- A pair of these holds the plate that steadies the rear of a small gearmotor. 40 a year.
- Datum: z = 0 on the outer face of a 2.5 mm gear plate, at the axis of the drive's main shaft.
- The part runs from the gear plate's inner face, z = 2.5, to the rear plate at z = 45.5. That plate is 2 mm thick.
- The pair stands at x = 6.6 and -6.6, y = 12.
- An M2 x 6 screw comes through each plate into the part's end.
- Beside it: a gearhead 14 mm across, with its axis at y = 18.4, and a potentiometer 22.2 mm across on the main axis. Neither may be touched.
- The gearmotor weighs 39 g. Every gram counts in the hand.

The length is fixed at 43 mm; the diameter is the choice. The part's centre is 9.2 mm from the gearhead's axis and 13.7 mm from the potentiometer's. At 3.5 mm diameter it clears them by 0.4 and 0.8 mm. A 4 mm rod would leave less than 0.2 mm at the gearhead.

It also leaves 0.75 mm of metal round an M2 thread. The threads are 4.5 mm deep, because the screws enter by 3.5 and 4 mm.

Stiffness is no problem: with the motor's whole 0.4 N hung on the free ends, two such rods bend by about 0.01 mm. Aluminium 6061 is thus enough, and lighter than steel. Drawn rod already has the right diameter, so it is only cut, faced, chamfered and tapped at both ends.

The part in CadQuery (millimetres):

```python
"""Tie rod, drawn on its own axis: z = 0 here is its end on the gear plate, which is z = 2.5 from the brief's datum, at x = 6.6 or -6.6, y = 12."""

import cadquery as cq

PITCH = 0.4  # M2
EDGE = 0.3  # lead-in chamfers
TIE_D = 3.5
TIE_L = 43
TAP_D = 2
TAP_DEPTH = 4.5

tap_drill = TAP_D - PITCH

bar = cq.Workplane("XY").circle(TIE_D / 2).extrude(TIE_L).edges("%CIRCLE").chamfer(EDGE)

# A blind thread has its tap drill's depth beyond it.
for end in ("<Z", ">Z"):
    bar = (
        bar.faces(end)
        .workplane(origin=(0, 0, 0))
        .cboreHole(tap_drill, TAP_D, TAP_DEPTH, TAP_DEPTH + 2 * PITCH)
    )

result = bar
```
